An air cylinder swings the beam of a sprue picker through this part, which sits on the end of the swing shaft. The datum is the shaft's axis at its last shoulder: from there the shaft is 23 mm across and 28 mm long, with a keyway for an 8 x 7 x 25 key sunk 4 mm, which faces right, seen from the shaft's free end, when the cylinder is drawn in. The cylinder pivots 398 mm straight below the axis; its rod end, on an M12 bolt, is 320 mm from that pivot when drawn in and 445 when out, and the spacer on the bolt ends in a plane 8 mm beyond the shoulder. The fitter must be able to reset the bolt for 60 to 90 degrees of swing to either side without disturbing the drawn-in position. The cylinder pushes with up to 754 N, reverses at every shot, and must cause no backlash on the shaft. Yearly need: 400.

If the bolt can move along an arc of 320 mm radius about the cylinder's pivot, the drawn-in position never changes. That arc becomes a 12.5 mm slot, 15.5 degrees to each side, in a 40 mm wide bar under a short stem. About 7 degrees off centre gives 90 degrees of swing, and the slot's end gives 60.

At that end the bolt is 124 mm from the shaft, so the torque peaks at 754 × 0.124 = 93 N m. A key alone would work loose under reversal. The hub is therefore slit and clamped by an M8 screw, which I estimate holds 120 N m; the key is the reserve. The hub is 26 mm long, running 8 mm back to the shoulder.

The plate is 18 mm thick. In a 32 mm bar the strip above the slot would be 9.75 mm, and if it carried the push alone, it would see 754 × 65 / 285 = 172 MPa. That is under the yield of 6061-T6, but a load that reverses at every shot must stay under its fatigue strength, about 95 MPa, and the strip below the slot helps too little to count on. The bar is therefore 40 mm wide: the upper strip is 13.75 mm and sees at most 754 × 65 / 567 = 86 MPa. Milling makes boss, outline, slot and bore from one face; the keyway is broached.

CAD program (build123d, mm):

```python
"""Crank. x runs along the shaft toward its free end, with the shaft's last shoulder at x = 101; z is up when the cylinder is drawn in."""

from typing import NamedTuple
from build123d import *

PX = (1, 0, 0)
PY = (0, 1, 0)
SIDES = (-1, 1)
COARSE = {3: 0.5, 4: 0.7, 5: 0.8, 6: 1, 8: 1.25, 10: 1.5, 12: 1.75, 16: 2}
CLEARANCE = {3: 3.4, 4: 4.5, 5: 5.5, 6: 6.6, 8: 9, 10: 11}
COUNTERBORE = {4: 8, 5: 9.5, 6: 11, 8: 14.5}
LEAD_IN = 0.5


class Drilling(NamedTuple):
    """One hole: its mouth, the way into the metal, and how it is finished (drill, tap or fit)."""
    at: tuple
    way: tuple
    d: float
    depth: float
    kind: str = "drill"
    blind: bool = False
    pitch: float = 0
    head: float = 0  # diameter of the counterbore, or of the countersink if nothing is sunk
    sunk: float = 0


def fitted(points, way, d, depth, blind=False):
    return [Drilling(p, way, d, depth, "fit", blind) for p in points]


def tapped(points, way, m, depth, blind=False, pitch=0):
    return [Drilling(p, way, m, depth, "tap", blind, pitch or COARSE[m]) for p in points]


def cleared(points, way, m, depth, sunk=0):
    return [Drilling(p, way, CLEARANCE[m], depth, head=COUNTERBORE[m] if sunk else 0, sunk=sunk) for p in points]


def span(ends):
    return ends[1] - ends[0]


def mid(ends):
    return (ends[0] + ends[1]) / 2


def about(centre, size):
    return centre - size / 2, centre + size / 2


SHAFT_TAIL = 23
CRANK_X, CRANK_HUB, CRANK_BAR, CRANK_SLOT, CRANK_SWEEP, CRANK_EAR = (109, 127), 48, 40, 12.5, 15.5, (28, 39)
HUB_X = (101, CRANK_X[1])  # the hub, from the shaft's shoulder to the plate's outer face
PIVOT_Z = -398
SWING_LENGTH = 320
CRANK_KEY = (8, 7, 25, 4)
SLIT = 2
CRANK_SCREW = cleared([(mid(HUB_X), -CRANK_EAR[0] / 2, 29)], PY, 8, CRANK_EAR[0] / 2, sunk=3)
CRANK_HOLES = (fitted([(HUB_X[0], 0, 0)], PX, SHAFT_TAIL, span(HUB_X)) + CRANK_SCREW
               + tapped([(mid(HUB_X), 0, CRANK_SCREW[0].at[2])], PY, 8, CRANK_EAR[0] / 2))
CUT = Mode.SUBTRACT


def block(x, y, z, mode=Mode.ADD):
    with Locations((mid(x), mid(y), mid(z))):
        Box(abs(span(x)), abs(span(y)), abs(span(z)), mode=mode)


def round_at(point, radius):
    fillet(vertices().sort_by_distance((*point, 0))[0], radius)


def drill(holes):
    """Cuts a table of holes, with tap-drill depth, counterbores, countersinks and the lead-ins of fits."""
    for h in holes:
        r = h.d / 2
        if h.sunk:
            wall = [(h.head / 2, 0), (h.head / 2, h.sunk), (r, h.sunk)]
        elif h.head or h.kind == "fit":
            mouth = h.head / 2 or r + LEAD_IN
            wall = [(mouth, 0), (r, mouth - r)]
        else:
            wall = [(r, 0)]
        wall.append((r, h.depth))
        if h.kind == "tap" and h.blind:
            wall += [(r - h.pitch / 2, h.depth), (r - h.pitch / 2, h.depth + 2 * h.pitch)]
        with BuildSketch(Plane(Plane(h.at, z_dir=h.way).location * Plane.XZ.location)) as half:
            Polygon((0, 0), *wall, (0, wall[-1][1]), align=None)
        revolve(half.sketch, Axis(h.at, h.way), mode=CUT)


def keyway_reach(key, d):
    return d / 2 - key[3] + key[1] + 0.3


holes = CRANK_HOLES

with BuildPart() as part:
    with BuildSketch(Plane.YZ.offset(CRANK_X[0])):
        with BuildLine(mode=Mode.PRIVATE):  # an arc about the cylinder's pivot: the drawn-in position stays the same wherever the bolt is set
            arc = CenterArc((0, PIVOT_Z), SWING_LENGTH, 90 - CRANK_SWEEP, 2 * CRANK_SWEEP)
        bar = PIVOT_Z + SWING_LENGTH
        Polygon((-16, 0), (-20, bar), (20, bar), (16, 0), align=None)
        SlotArc(arc, CRANK_BAR)
        Circle(CRANK_HUB / 2)
        for s in SIDES:
            round_at((s * 19, bar + CRANK_BAR / 2), 18)
            round_at((s * 17, -17), 12)
        SlotArc(arc, CRANK_SLOT, mode=CUT)
    extrude(amount=span(CRANK_X))
    with BuildSketch(Plane.YZ.offset(HUB_X[0])):
        Circle(CRANK_HUB / 2)
        with Locations((0, CRANK_EAR[1] / 2)):
            RectangleRounded(*CRANK_EAR, 2)
        for s in SIDES:
            round_at((s * CRANK_EAR[0] / 2, 20), 4.5)
    extrude(amount=span(HUB_X))
    drill(holes)
    if holes:
        block(HUB_X, about(0, SLIT), (0, CRANK_EAR[1]), CUT)
        block(HUB_X, (0, keyway_reach(CRANK_KEY, SHAFT_TAIL)), about(0, CRANK_KEY[0]), CUT)

result = part.part
```
